In a chain of four air nozzles, this one passes the jet on from the second to the last, and adds air drawn from its own chamber.

- Datum: the upstream end face; distances run downstream.
- Upstream nozzle: butts on the datum. Spigot 8.54 mm h7, 4.5 mm long; nose 5.5 mm in diameter, ending 9.5 mm in. Its bore is 3.0 mm.
- Downstream nozzle: its end face butts at 21 mm. It has an 8.5 mm H7 socket, 14 mm deep, then a 6.5 mm bore; side windows 5 mm wide are centred 10.8 mm into the socket.
- Own suction chamber: 1.5 to 13.5 mm. The next chamber begins at 22.5 mm and is at another pressure.
- Housing seat between them: 12.8 mm bore, 16 to 22 mm.
- The chain is pressed together with up to 2 kN and must keep its jets in line.
- Yearly need: 1,200.

Alignment decides the form: socket, bore and spigot belong on one axis, so I turn the nozzle from 6061-T6 and drill its windows across.

The socket is 8.5 mm H7 and 12 mm deep, which leaves a 2.5 mm gap after the upstream tip. Four 5 mm windows feed that gap from the chamber through a waist of 11 mm. About 12 mm² of metal stands between them, 167 MPa at 2 kN.

The bore is 4.0 mm, between its neighbours' 3.0 and 6.5, with a 60 degree mouth. It opens to 4.8 mm over the last 8 mm.

The 12.6 mm collar is 21 mm long and butts on the next nozzle. An O-ring groove at 18 mm seals the two chambers from each other. Past the shoulder, a spigot of 8.54 mm h7 and 4.5 mm length presses into the next socket. The nose then narrows to 7 mm, and to 6 mm at the tip, so that air from the windows can get round it. It ends 3.5 mm short of the socket's floor.

The part in CadQuery (millimetres):

```python
"""Third nozzle."""

import math
import cadquery as cq

EDGE = 0.3  # broken edges
SQUEEZED = 1.2
GROOVE_W = 2
BORE_D = 12
BORE_STEP = 0.8
SEATS = [round(BORE_D + k * BORE_STEP, 1) for k in range(4)]
COLLAR_PLAY, SOCKET_D, WINDOW_D, WAIST_D = 0.2, 8.5, 5, 11
WINDOW_BACK, WAIST_L, BELL = 3.2, 6, 0.8  # windows before the socket's floor, the waist round them, the 60 degree mouth
GROOVE_BACK = 3
THIRD = dict(seat=SEATS[1], ring=10, socket=12, collar=21, nose=10.5, nose_d=7, tip_d=6, bore=4, exit=4.8, flare=8)
TIP_L = 2
PLUG_IN_D, PLUG_IN_L, PLUG_IN_LEAD = SOCKET_D + 0.04, 4.5, 0.8  # h7 in the next nozzle's H7 socket: 0.01 to 0.04 tight


def nozzle_outside(n):
    """From the upstream end to the tip, without groove and waist."""
    r, shoulder, end = (n["seat"] - COLLAR_PLAY) / 2, n["collar"], n["collar"] + n["nose"]
    collar = [(r - EDGE, 0), (r, EDGE), (r, shoulder - EDGE), (r - EDGE, shoulder)]
    root = shoulder + PLUG_IN_L
    spigot = [(PLUG_IN_D / 2, shoulder), (PLUG_IN_D / 2, root - PLUG_IN_LEAD), (PLUG_IN_D / 2 - EDGE, root)]
    return collar + spigot + [(n["nose_d"] / 2, root), (n["nose_d"] / 2, end - TIP_L), (n["tip_d"] / 2, end)]


n = THIRD

end, socket = n["collar"] + n["nose"], n["socket"]
inside = [(n["exit"] / 2, end), (n["bore"] / 2, end - n["flare"]), (n["bore"] / 2, socket + BELL * math.sqrt(3)), (n["bore"] / 2 + BELL, socket),
          (SOCKET_D / 2, socket), (SOCKET_D / 2, EDGE), (SOCKET_D / 2 + EDGE, 0)]
part = cq.Workplane("XZ").polyline(nozzle_outside(n) + inside).close().revolve(360, (0, 0), (0, 1))

for d, middle, width in [(n["seat"] - 2 * SQUEEZED, n["collar"] - GROOVE_BACK, GROOVE_W), (WAIST_D, socket - WINDOW_BACK, WAIST_L)]:
    part = part.cut(cq.Workplane("XY", origin=(0, 0, middle)).circle(BORE_D).circle(d / 2).extrude(width / 2, both=True))

for plane in ("XZ", "YZ"):
    part = part.cut(cq.Workplane(plane, origin=(0, 0, socket - WINDOW_BACK)).circle(WINDOW_D / 2).extrude(BORE_D, both=True))

result = part
```
